This panel closes the back of a dispensing robot's base and carries its connections. Datum: x from the centre line, to the right as seen from the front; z up from the bench, in mm.

- Opening: 500 wide, z 14 to 110.
- Base: four M4 threads at x ±110 and ±215, z 100.
- Electronics drawer: held by two M4 screws at x ±200, z 24.
- A motor hood outside needs four M4 threads at x ±65, z 42 and 82. The motor's leads pass out inside it.
- To be fitted: fused C14 mains inlet (body 28 × 32.5, screws 38 apart), 60 mm fan with 50 mm hole square, D-sub sockets with 25 and 9 pins, two 16 mm round sockets, three M4 earth studs.
- Fingers must not reach the fan.
- Load: plugs pushed and pulled by hand.
- Dry indoor use; 300 a year.

Nearly all the work here is holes, so a flat blank of 1.5 mm steel, laser cut without tooling, is the cheapest answer. It is 496 × 94 mm and needs no bend, because six screws to base and drawer hold it along both long edges.

The mains inlet sits at x 180 and the D-sub sockets at −125 and −190, which keeps mains at least 305 mm from them, centre to centre. The leads to the motor pass through a grommet at the centre, inside the hood.

Seven slots, 4.5 mm high at 7 mm pitch, are cut straight into the sheet as the fan's guard. They open about 1,380 mm² and stop the 12 mm test finger of IEC 60529 without a separate grille. A 1.5 mm sheet is too thin for an M4 thread, so the hood's screws get pressed-in clinch nuts. Powder coat protects the steel and is masked at the earth points.

CAD program (CadQuery, mm):

```python
"""Rear cover."""

from math import radians, tan
import cadquery as cq

SIDES = (-1, 1)
CLEARANCE = {3: 3.4, 4: 4.5, 5: 5.5, 6: 6.6, 8: 9.0}
SHEET = 1.5
CAST_GAP = 1.5
CLINCH_HOLE = 5.4
TROUGH_FLOOR = 110
FLOOR_Z = 16
TRAY_W = 498
REAR_Y = 612
TRAY_Z = FLOOR_Z - SHEET
ROUND_HOLE = 16.2
DSUB = {9: (17, 25), 25: (39, 47)}  # shell width and screw spacing of IEC 60807 D-sub sockets
DSUB_ROOM = (3.5, 11.4)  # their cut-out for rear mounting, which lets the plug's shell in: so much wider than the shell, and so high
REAR_TOP, REAR_SCREW_Z, REAR_SCREW_X = TROUGH_FLOOR - CAST_GAP, 100, (-215, -110, 110, 215)
LIP_SCREWS = [(x, 24) for x in (-200, 200)]
INLET, FAN, IO_PORT, SERIAL_PORT = (180, 60), (110, 61), (-125, 74), (-190, 74)  # x and z on the rear cover
ROUND_SOCKETS, GROMMET = [(-110, 46), (-150, 46)], (0, 72)
INLET_HOLE = (28.5, 33)
INLET_SCREWS = 38
FAN_SCREWS = 50
GROMMET_HOLE = 20
Y_HOOD_W = 112
HOOD_FLANGE = 16
Y_HOOD_SCREWS = [(s * (Y_HOOD_W + HOOD_FLANGE + 2) / 2, z) for s in SIDES for z in (42, 82)]
REAR_EARTHS = [(212, 70), (48, 80), (32, 80)]


def square(pitch, x=0, y=0):
    return [(x + s * pitch / 2, y + t * pitch / 2) for s in SIDES for t in SIDES]


def rear(x, z):
    """The rear cover's outer face at one of its fittings."""
    return cq.Workplane("XZ", origin=(x, REAR_Y + SHEET, z))


def dsub_cut_out(plane, pins):
    width, height = DSUB[pins][0] + DSUB_ROOM[0], DSUB_ROOM[1]
    top, bottom = width / 2, width / 2 - height * tan(radians(10))
    shell = (
        plane.polyline([(bottom, -height / 2), (top, height / 2), (-top, height / 2), (-bottom, -height / 2)])
        .close()
        .extrude(SHEET)
        .edges("|Y")
        .fillet(3.4)
    )
    screws = plane.pushPoints([(s * DSUB[pins][1] / 2, 0) for s in SIDES]).circle(3.2 / 2).extrude(SHEET)
    return shell, screws


# Closes the base at the back and carries its sockets
cover = (
    rear(0, 0)
    .center(0, (TRAY_Z + REAR_TOP) / 2)
    .rect(TRAY_W - 2, REAR_TOP - TRAY_Z)
    .extrude(SHEET)
    .edges("|Y")
    .fillet(2)
)

holes = [
    (CLEARANCE[4], [(x, REAR_SCREW_Z) for x in REAR_SCREW_X] + LIP_SCREWS + square(FAN_SCREWS, *FAN)),
    (CLINCH_HOLE, Y_HOOD_SCREWS),
    (CLEARANCE[3], [(INLET[0] + s * INLET_SCREWS / 2, INLET[1]) for s in SIDES]),
    (ROUND_HOLE, ROUND_SOCKETS),
    (GROMMET_HOLE, [GROMMET]),
    (4, REAR_EARTHS),
]
for diameter, points in holes:
    cover = cover.cut(rear(0, 0).pushPoints(points).circle(diameter / 2).extrude(SHEET))

cover = cover.cut(rear(*INLET).rect(*INLET_HOLE).extrude(SHEET))

for port, pins in ((IO_PORT, 25), (SERIAL_PORT, 9)):
    for tool in dsub_cut_out(rear(*port), pins):
        cover = cover.cut(tool)

for rise, length in ((-21, 32), (-14, 46), (-7, 52), (0, 54), (7, 52), (14, 46), (21, 32)):
    cover = cover.cut(rear(FAN[0], FAN[1] + rise).slot2D(length, 4.5).extrude(SHEET))

result = cover
```
